- Closes the outer end of a drone's right front wing, beside a lift fan's duct.
- Datum: the leading edge where the tip's joint begins. Outboard and aft are positive.
- The joint runs to the trailing edge at (68, 303). The wing there is 52 to 55 mm thick, with skins 1 mm thick.
- Ahead of the joint the skins end on slanted lines. Upper: (−67, −24) to (8, 33), where the corner is rounded to 120 mm. Lower: (−12, −24), (−77, 16), (14, 62), the last two rounded to 8 and 60 mm.
- The duct is a ring 436 mm in diameter. The wing is pitched 7° nose up and the duct is not, so the duct's axis leans 7° forward from square to the chord; 54 mm above the chord it passes (−80, 398). It must not be touched.
- Nothing may reach more than 180 mm outboard.
- Air load at 25 m/s is under 10 N. It lives outdoors, painted.
- Five a year, bonded in place for good.

A double-curved cap with a slanted joint would need forming tools for five pieces a year, so I print it in PA12 and paint it. The air load is too small to set a wall; 1.5 mm suits the spigot.

The cap starts as a point in the leading edge and grows along the slanted skin ends. From the joint it reaches 88 mm outward while chord and thickness shrink, and the end rises 28 mm. It finishes about 140 mm outboard of the datum.

A spigot reaches 22 mm between the skins and gives the glue an overlap on both. The aft inner corner is cut square to the chord, to a 220 mm radius about (−80, 398). The duct's axis leans away aft below the height of that point, so the cap keeps 4 mm or more from the ring.

The inside is hollow to 42 mm from the joint and open toward the wing, so powder falls out. The outer end is solid, 29 mm thick where the hollow stops and 5 mm at its tip. So thick a lump can sink as it cools; any hollow is filled before painting.

CAD program (build123d, mm):

```python
"""Wing tip right.

The result's origin is the leading edge where the joint begins. y runs aft along the joint, which slants 12.6 degrees outboard;
x is square to the joint, with outboard at -x; z is up, square to the chord. The wing's own lines are those of the left wing, mirrored at the end.
"""

import math
from bisect import bisect
from collections import namedtuple
from functools import cache
from build123d import *

BOND, FILM = 0.16, 0.1  # glue lines: at butt seams, and under the skins
SKIN = 1
PRINT_WALL = 1.6
Foil = namedtuple("Foil", "x lead chord up down")
Wing = namedtuple("Wing", "y z incidence root tip spar drag_spar plug")  # the last three are places (y, z)
FRONT = Wing(5, 452, 7, Foil(313, 0, 392, 50, 24), Foil(1080, 147, 290, 33, 18), (190, 9), (305, 6), (254, 9))
REAR = Wing(1671, 458, 3, Foil(396, 0, 470, 50, 44), Foil(1456, 411, 402, 23, 22), (222, 0), (345, 0), (282, 0))
EDGE_R = 2.5  # trailing edges
TIP_JOINT = (1012, 1080)  # the line of the front tip's oblique joint, at the leading and the trailing edge
TIP_SEAMS = {1: [(945, 110), (1020, 167, 120)], -1: [(1000, 110), (935, 150, 8), (1026, 196, 60)]}  # ahead, it slants round the leading edge: corners in each skin
TIP_ROWS = [(0, 1, 1, 0), (20, 0.86, 0.78, 5), (42, 0.61, 0.54, 13), (64, 0.35, 0.32, 21), (88, 0.05, 0.1, 28)]  # from the joint: distance, chord, thickness, rise
TIP_END, TIP_STEP = 0.8, 11  # the cap ends in a point, abreast of this share of the joint; the pitch of its sections
SPIGOT = 22  # printed ends reach this far between the skins
Fan = namedtuple("Fan", "lip bore stack esc wire feed duct hub half_angle edges blade")
LIFT = Fan(68, 191, 36, (120, 26), 5, 6,
           [(191, 4, 6), (191, 68, 13.5), (218, 68, 13.5), (218, 44, 40), (202, 4, 6)],
           (31, 47), 16.5, (44, 7),  # the hub's radius and top; z of both edges, so far to each side of a blade's middle
           [(26, 16.5, 3.8), (70, 16.5, 3.1), (130, 16.5, 2.4), (192, 16.5, 2)])  # radius, half angle and thickness
CRUISE = Fan(153, 146, 12, (70, 18), 4, 4,
             [(118, -147, 4), (146, -60, 150), (146, 104, 100), (162, 153, 7), (175, 153, 7), (179, 80, 500), (162, -60, 190), (127, -147, 4)],
             (51, 82), 16, (79, 41),
             [(45, 12.5, 3.2), (75, 15.3, 2.8), (108, 15.8, 2.4), (146, 13.5, 2)])
LIFT_R, DUCT_ROOM = LIFT.duct[2][0], 2  # over the lip; between a duct and the wing that it is let into
REAR_DUCT_ROOM = 6  # the rear outer duct leans toward its wing as its long arm bends under thrust
LUG_ENDS = (191.5, 207.5)
LIFT_FANS = {"front inner": (492, 528, 465), "front outer": (932, 540, 465), "rear outer": (675, 2375, 425), "rear inner": (228, 2445, 408)}
Pylon = namedtuple("Pylon", "x y z lean pegs")
PYLONS = {"inner cruise": Pylon(351, 1780, 772, 22, (232, 250)), "outer cruise": Pylon(720, 1875, 732, 0, (200, 215))}
Y = Vector(0, 1, 0)
Z = Vector(0, 0, 1)


def sin(degrees):
    return math.sin(math.radians(degrees))


def cos(degrees):
    return math.cos(math.radians(degrees))


def spot(place, *point):
    return (place * Location(Vector(*point))).position


def at(point, z, x=None):
    """A place whose z axis points along z."""
    return Location(Plane(origin=point, x_dir=x, z_dir=z))


def bend_at(before, corner, after, radius):
    """Start, middle and end of the arc that rounds a corner."""
    u, v = (before - corner).normalized(), (after - corner).normalized()
    half = math.acos(max(u.dot(v), -1)) / 2
    reach = radius / math.tan(half)
    return corner + u * reach, corner + (u + v).normalized() * (radius / math.sin(half) - radius), corner + v * reach


def rounded(corners, close=True):
    """A wire through the corners (x, y) or (x, y, radius)."""
    points = [Vector(*c[:2]) for c in corners]
    runs = [bend_at(points[k - 1], p, points[(k + 1) % len(points)], c[2]) if len(c) > 2 else (p,) for k, (p, c) in enumerate(zip(points, corners))]
    edges = []
    for run, following in zip(runs, runs[1:] + runs[:close]):
        edges += [Edge.make_three_point_arc(*run)] if len(run) > 1 else []
        edges += [Edge.make_line(run[-1], following[0])] if (run[-1] - following[0]).length > 1e-6 else []
    return Wire(edges)


def outline(corners):
    face = Face(rounded(corners))
    return face if face.normal_at().Z > 0 else -face


def frame_of(wing):
    return Location((0, wing.y, wing.z), (-wing.incidence, 0, 0))


def foil_at(wing, x):
    share = (x - wing.root.x) / (wing.tip.x - wing.root.x)
    return Foil(*(a + (b - a) * share for a, b in zip(wing.root, wing.tip)))


def naca(s):
    """Half thickness of a NACA four-digit section at the share s of its chord; 1 at the thickest."""
    return 10 * (0.2969 * math.sqrt(s) - 0.126 * s - 0.3516 * s ** 2 + 0.2843 * s ** 3 - 0.1036 * s ** 4)


def depth(foil, y, side):
    """From the chord to the upper (1) or lower (-1) surface."""
    s = min(max((y - foil.lead) / (foil.chord - EDGE_R), 0), 1)
    return (foil.up if side > 0 else foil.down) * naca(s) + EDGE_R * s


def foil_line(foil, side, inset=0, first=0, last=1, count=20):
    """Points (y, z) of one surface between two shares of the chord, inset from the outside."""
    start, end = (math.acos(1 - 2 * s) for s in (first, last))
    points = []
    for k in range(count + 1):
        y = foil.lead + (foil.chord - EDGE_R) * (1 - math.cos(start + (end - start) * k / count)) / 2
        rise = depth(foil, y + 0.01, side) - depth(foil, y - 0.01, side)
        angle = math.atan2(rise, 0.02) if y - foil.lead > 1e-6 else math.pi / 2
        points.append((y + inset * math.sin(angle), side * (depth(foil, y, side) - inset * math.cos(angle))))
    return points


def fair(rows, where):
    """A row between the rows, on curves that never overshoot them."""
    k = min(max(bisect([r[0] for r in rows], where) - 1, 0), len(rows) - 2)
    rate = lambda i, c: (rows[i + 1][c] - rows[i][c]) / (rows[i + 1][0] - rows[i][0])

    def slope(i, c):
        p, q = rate(max(i - 1, 0), c), rate(min(i, len(rows) - 2), c)
        return 2 * p * q / (p + q) if p * q > 0 else 0
    h = rows[k + 1][0] - rows[k][0]
    t = (where - rows[k][0]) / h
    return [(1 + 2 * t) * (1 - t) ** 2 * rows[k][c] + t * (1 - t) ** 2 * h * slope(k, c)
            + t * t * (3 - 2 * t) * rows[k + 1][c] + t * t * (t - 1) * h * slope(k + 1, c) for c in range(1, len(rows[0]))]


FIT = SKIN + FILM - 0.02  # from the outside to just under a skin and its glue; the spigot lies one FILM deeper
WING_ROOM = 200
TIP_A = Vector(TIP_JOINT[0], foil_at(FRONT, TIP_JOINT[0]).lead)
TIP_B = Vector(TIP_JOINT[1], foil_at(FRONT, TIP_JOINT[1]).lead + foil_at(FRONT, TIP_JOINT[1]).chord)
TIP_ALONG = (TIP_B - TIP_A).normalized()
TIP_OUT = TIP_ALONG.cross(Z)
TIP_AT = at(TIP_A, Z, TIP_OUT)  # the cap's own frame, along its joint


def wing_of(name):
    return FRONT if name.startswith("front") else REAR


def fan_place(name):
    """The frame of a lift fan or of a cruise fan on the left."""
    if name in LIFT_FANS:
        x, y, lip = LIFT_FANS[name]
        return at((x, y, lip - LIFT.lip), Z, -Y)
    pylon = PYLONS[name]
    return at((pylon.x, pylon.y + CRUISE.lip, pylon.z), -Y, (-sin(pylon.lean), 0, -cos(pylon.lean)))


def curve(points):
    return Edge.make_spline([Vector(p) for p in points], parameters=list(range(len(points))))


def surface_edges(foil, side, inset=0):
    """One surface from the leading edge round to the chord at the trailing edge."""
    line = [(foil.x, *p) for p in foil_line(foil, side, inset)]
    y, r = foil.lead + foil.chord - EDGE_R, EDGE_R - inset
    return [curve(line), Edge.make_three_point_arc(line[-1], (foil.x, y + r * cos(45), side * r * sin(45)), (foil.x, y + r, 0))]


def foil_wire(foil, inset=0):
    return Wire(surface_edges(foil, 1, inset) + surface_edges(foil, -1, inset))


def between(upper, lower):
    """A section with square ends."""
    return Wire([curve(upper), Edge.make_line(upper[-1], lower[-1]), curve(lower), Edge.make_line(lower[0], upper[0])])


def wing_body(wing, inset=0):
    return Solid.make_loft([foil_wire(foil, inset) for foil in (wing.root, wing.tip)], ruled=True)


def duct_centre(name, z=LIFT.duct[3][1]):
    """Where a lift duct's axis, at this height, lies in the wing's plane."""
    centre = spot(frame_of(wing_of(name)).inverse() * fan_place(name), 0, 0, z)
    return Vector(centre.X, centre.Y)


def duct_cut(name, side=1, grown=0):
    """Where a lift duct is let into the trailing edge. The front wing's lower skin meets the duct low down, where it is slimmer."""
    r, centre = (LUG_ENDS[1] + DUCT_ROOM, duct_centre(name, 0)) if wing_of(name) is FRONT and side < 0 else (LIFT_R, duct_centre(name))
    return Location(centre) * Face(Wire.make_circle(r + (DUCT_ROOM if wing_of(name) is FRONT else REAR_DUCT_ROOM) + grown))


def tip_plan(side, grown=0):
    """The front wing outboard of the tip's joint in the upper (1) or lower (-1) skin."""
    start, end = TIP_SEAMS[side][0], TIP_B + TIP_ALONG * SPIGOT
    far, ahead = end.X + WING_ROOM, start[1] - 2 * SPIGOT
    with BuildSketch() as plan:
        add(outline([(start[0], ahead), *TIP_SEAMS[side], (end.X, end.Y), (far, end.Y), (far, ahead)]))
        if grown:
            offset(amount=grown)
    return plan.sketch.face()


def tip_wire(row, inset=0, first=0, last=1):
    """The front wing's section on the oblique joint, moved out from it, shrunk toward the cap's end and raised."""
    out, chord, thick, rise = row

    def moved(p, q):
        p, q = Vector(TIP_JOINT[0], *p), Vector(TIP_JOINT[1], *q)
        v = p + (q - p) * (((TIP_A - p).dot(TIP_OUT) + min(out, 0)) / (q - p).dot(TIP_OUT))
        return v + TIP_OUT * max(out, 0) + TIP_ALONG * ((1 - chord) * (TIP_A + (TIP_B - TIP_A) * TIP_END - v).dot(TIP_ALONG)) + Z * (v.Z * (thick - 1) + rise)
    upper, lower = ([moved(p, q) for p, q in zip(*(foil_line(foil_at(FRONT, x), side, inset, first, last, 12) for x in TIP_JOINT))] for side in (1, -1))
    if first:
        return between(upper, lower)
    return Wire([curve(upper), Edge.make_three_point_arc(upper[-1], (upper[-1] + lower[-1]) / 2 + TIP_ALONG * EDGE_R * thick, lower[-1]), curve(lower)])


@cache
def make_wing_tip_left():
    """A raked cap that starts as a point in the leading edge, and rises aft beside the outer duct."""
    inner, rows = FIT + PRINT_WALL, [(-4 * SPIGOT, 1, 1, 0), *TIP_ROWS]
    with BuildPart() as spigot:
        add(wing_body(FRONT, FIT + FILM))
        split(bisect_by=Plane(TIP_A + TIP_OUT, z_dir=-TIP_OUT))
        extrude(tip_plan(-1, SPIGOT), WING_ROOM, both=True, mode=Mode.INTERSECT)
    with BuildPart() as room:
        add(Solid.make_loft([tip_wire((out, 1, 1, 0), inner, 0.03, 0.77) for out in (-7 * SPIGOT, 2)]
                            + [tip_wire(row, 2.2 / row[2], 0.03, 0.77) for row in TIP_ROWS[1:3]], ruled=True))
        extrude(duct_cut("front outer", grown=PRINT_WALL), WING_ROOM, both=True, mode=Mode.SUBTRACT)
    with BuildPart() as outboard:
        for side in (1, -1):
            extrude(Plane.XY.offset(BOND) * tip_plan(side, -BOND), WING_ROOM, Z * side)
    with BuildPart() as tip:
        add(Solid.make_loft([tip_wire((out, *fair(rows, out))) for out in range(rows[0][0], rows[-1][0] + 1, TIP_STEP)]))
        add(outboard.part, mode=Mode.INTERSECT)
        add(spigot.part)
        add(room.part, mode=Mode.SUBTRACT)
        extrude(duct_cut("front outer"), WING_ROOM, both=True, mode=Mode.SUBTRACT)
    with BuildPart() as cap:
        with Locations(TIP_AT.inverse()):
            add(tip.part)
    return cap.part


result = mirror(make_wing_tip_left(), Plane.YZ)
```
